- Axle for one planet gear, fixed at one end only.
- Datum: the carrier's face.
- Carrier: steel, 17 thick, with an 18 mm through hole.
- On the pin, outward from the datum: a 1 mm washer, 22 mm of room for the gear, another 1 mm washer. The washers are 20 x 28. The gear must not come off.
- The gear's needles (bearing 20 x 26 x 20) roll directly on the pin at 675 rpm.
- A fixed wall stands 29 from the datum.
- Load: 4.4 kN at peak and 1.3 kN all day, across the pin, 12 from the datum.
- Runs in gear grease. Ninety a year.

Needles rolling on the pin call for a hard, ground race, and a hard skin over a tough core suits a cantilever. That leads to 16MnCr5, turned, case-hardened 0.8 deep to 60 HRC and ground.

The race is 19.99 in diameter and 27 long, which stays 2 mm clear of the wall. The seat is thinner, 18.04, and presses into the carrier's 18 mm hole with 0.04 of overlap. The step between them is a shoulder that sets the pin's depth. The seat is 16 long and so doesn't stand out behind the 17 mm carrier.

Bending is greatest where the pin leaves the carrier: 4,400 N x 12 mm / 573 mm³ = 92 MPa. A circlip groove 24 from the shoulder, just past the second washer, keeps the gear on.

The model, in OpenSCAD:

```openscad
// Planet pin.

$fn = 96;

LEAD_IN = 0.5;
TIGHT = 0.01;
PRESS = 0.04;
NEEDLE_BEARING = [20, 26, 20];  // HK2020
SHIM = [20, 28, 1];  // DIN 988
PIN_CLIP = [19, 1.3, 1.2, 2.6, 4];
CARRIER_D = 110;
FACE_W = 22;
PIN_SEAT_D = 18;
PIN_SEAT = 16;
PIN_L = 27;
PIN_SEAT_CHAMFER = 0.8;
PIN_GROOVE = FACE_W + 2 * SHIM[2];

module ring_groove(inner, outer, z, width) {
    rotate_extrude()
        translate([inner / 2, z])
            square([(outer - inner) / 2, width]);
}

PIN_RACE_D = NEEDLE_BEARING[0] - TIGHT;

module planet_pin() {
    seat_r = (PIN_SEAT_D + PRESS) / 2;
    race_r = PIN_RACE_D / 2;
    rotate_extrude()
        polygon([
            [0, -PIN_SEAT],
            [seat_r - PIN_SEAT_CHAMFER, -PIN_SEAT],
            [seat_r, -PIN_SEAT + PIN_SEAT_CHAMFER],
            [seat_r, 0],
            [race_r, 0],
            [race_r, PIN_L - LEAD_IN],
            [race_r - LEAD_IN, PIN_L],
            [0, PIN_L]
        ]);
}

difference() {
    planet_pin();
    ring_groove(PIN_CLIP[0], CARRIER_D, PIN_GROOVE, PIN_CLIP[1]);
}
```
